We need the cabinet floor for a 105 kg garment folding machine, 150 a year, for dry rooms. It joins legs, walls and covers and carries the valves and electrics. Datum: cabinet centre, on the floor's top face.
- Legs below: M8 on 60 mm squares centred at (±447, ±263).
- End walls, 2.5 thick: mid-planes x ±499.25, located at y ±170.
- Side covers hang on edges 46 up, outer faces y ±336, 900 long.
- End covers: M4 from below, (±536.5, ±200); inner faces x ±545.5.
- Corner posts occupy |x| > 525, |y| > 328.
- Tray lift: M6 (−523, ±125); 10 mm bush (−523, 0).
- M3: (343/417, 99/161).
- M4: (13/167, ±16), (310, −122), (330, −98), (0/220, 210), (330/440, 65/195); earth (470, 140).
- M5: (−100, 44.5/94.5/144.5), (200, −109.5/315.5), (230, 115.5), (260, 45.5), (−91/−9, −205).
- M16 connectors: (300/345, 260), (420, −140), (478, 0).

Legs, walls, covers and equipment take their places from this sheet, so it should be one piece with its holes cut from one datum. I choose 2.5 mm S235, laser-cut and bent, then welded to the walls and powder coated.

Only the two long sides are bent up. Their lips reach the 46 mm that the side covers need, and they stiffen the floor between the legs. The ends stay flat, so that the end covers can be screwed on from below. The lips stop at x ±520 and the end strips at y ±324, which leaves 5 and 4 mm to the corner posts.

Each wall is placed by two tenons in slots of 2.9 × 20.4 mm, so it needs no welding jig to find its position.

An M4 thread cut in 2.5 mm sheet would have under four turns. Except for the earth stud's, the M4 and M5 holes are therefore sized for self-clinching nuts. The legs' M8 and the lift's M6 screws pass through plain clearance holes.

The lift's bush is pressed in, and a laser-cut hole is too rough for that, so its seat is reamed to 10 H7. Powder is kept off this seat, off the threads and off a 12 mm round on the floor's top face at the earth stud, where the earth tag needs bare steel.

The part in CadQuery (millimetres):

```python
"""Floor pan. The origin is at the cabinet's centre on the ground; the floor's top face, the brief's datum, lies at z = 394."""

import cadquery as cq

HALF_L = 547
BOTTOM_Z = 390
COVER_T = 1.5
FRAME_T = 2.5
FLOOR_UNDER = BOTTOM_Z + COVER_T
FLOOR_Z = FLOOR_UNDER + FRAME_T
FLOOR_X, FLOOR_Y, FLOOR_LIP_X, FLOOR_LIP_Z, FLOOR_END_Y = 543.5, 336, 520, 440, 324
COVER_IN = HALF_L - COVER_T
STANDOFF_L = 45
BULK_OUT = COVER_IN - STANDOFF_L  # the two inner walls
BULK_IN = BULK_OUT - FRAME_T
TENON_Y = 170
TENON_W = 20
TENON_PLAY = 0.4
LIP_SCREWS = [(x, y) for x in (-536.5, 536.5) for y in (-200, 200)]
LEG_X, LEG_Y = 502, 318  # outer corner
LEG_TOP_W = 110
LEG_BOLT = 30  # from the top plate's middle
EARTH_D = 4
STUD_X = 41
FLANGED_SEAT = 10
LIFT_X = -523
LIFT_ROD_Y = 125
VALVES_AT = (90, 0)
VALVE_HOLES = [(x, y) for x in (-77, 77) for y in (-16, 16)]
DUMP_AT, DUMP_HOLES = (320, -110), [(-10, -12), (10, 12)]
SUPPLY_AT, SUPPLY_HOLES = (380, 130), [(x, y) for x in (-37, 37) for y in (-31, 31)]
DIN_AT = (110, 210)
DIN_HOLES = (-110, 110)
HOOD_SCREWS = [(x, y) for x in (-50, 60) for y in (-65, 65)]
EARTH_AT = (470, 140)
UNION_AT = (420, -140)
DRAIN_AT = (BULK_IN - 20, 0)
CLIPS = {"discharge": (-100, 60, -1), "cross": (-100, 110, -1), "stacker": (-100, 160, -1), "hem": (260, 30, 1), "far": (230, 100, 1), "near": (200, -125, 1),
         "board": (200, 300, 1)}
CLIP_SCREW = 15.5
CLIP_SCREWS = [(x, y + way * CLIP_SCREW) for x, y, way in CLIPS.values()]
PEGS = [(-50 + s * STUD_X, -205) for s in (-1, 1)]  # for the blades that are not in use
SOCKETS_AT = [(300, 260), (345, 260)]
PANEL_HOLE = 16.2
CLEAR = {2.5: 2.9, 3: 3.4, 4: 4.5, 5: 5.5, 6: 6.6, 8: 9}
CLINCH = {3: 4.2, 4: 5.4, 5: 6.4, 6: 8.7}  # holes for self-clinching nuts and standoffs
STANDING = (True, True, False)


def square(pitch, centre=(0, 0)):
    return [(centre[0] + x * pitch / 2, centre[1] + y * pitch / 2) for x in (-1, 1) for y in (-1, 1)]


def around(centre, offsets):
    return [(centre[0] + x, centre[1] + y) for x, y in offsets]


LEG_CENTRES = [(sx * (LEG_X - LEG_TOP_W / 2), sy * (LEG_Y - LEG_TOP_W / 2)) for sx in (-1, 1) for sy in (-1, 1)]
LEG_BOLTS = [p for centre in LEG_CENTRES for p in square(2 * LEG_BOLT, centre)]
FLOOR_NUTS = around(VALVES_AT, VALVE_HOLES) + around(DUMP_AT, DUMP_HOLES) + around(DIN_AT, [(x, 0) for x in DIN_HOLES]) + around(SUPPLY_AT, HOOD_SCREWS)

floor = cq.Workplane("XY", origin=(0, 0, FLOOR_UNDER))

# the sheet with its two long lips; the bends have an inside radius of FRAME_T
inside = (
    cq.Workplane("XY", origin=(0, 0, FLOOR_Z))
    .box(2 * FLOOR_LIP_X, 2 * (FLOOR_Y - FRAME_T), FLOOR_LIP_Z - FLOOR_Z, centered=STANDING)
    .faces("<Z").edges("|X").fillet(FRAME_T)
)
pan = (
    floor.box(2 * FLOOR_LIP_X, 2 * FLOOR_Y, FLOOR_LIP_Z - FLOOR_UNDER, centered=STANDING)
    .faces("<Z").edges("|X").fillet(2 * FRAME_T)
    .cut(inside)
)
plate = floor.box(2 * FLOOR_X, 2 * FLOOR_END_Y, FRAME_T, centered=STANDING).edges("|Z").fillet(3)
pan = pan.union(plate)

holes = [
    (CLEAR[8], LEG_BOLTS),
    (CLINCH[4], LIP_SCREWS + FLOOR_NUTS),
    (CLINCH[5], CLIP_SCREWS + PEGS),
    (CLEAR[6], [(LIFT_X, -LIFT_ROD_Y), (LIFT_X, LIFT_ROD_Y)]),
    (FLANGED_SEAT, [(LIFT_X, 0)]),
    (CLEAR[3], around(SUPPLY_AT, SUPPLY_HOLES)),
    (EARTH_D, [EARTH_AT]),
    (PANEL_HOLE, SOCKETS_AT + [UNION_AT, DRAIN_AT]),
]
for d, points in holes:
    pan = pan.cut(floor.pushPoints(points).circle(d / 2).extrude(FRAME_T))

tenons = (
    floor.rarray(BULK_IN + BULK_OUT, 2 * TENON_Y, 2, 2)
    .rect(FRAME_T + TENON_PLAY, TENON_W + TENON_PLAY)
    .extrude(FRAME_T)
)
result = pan.cut(tenons)
```
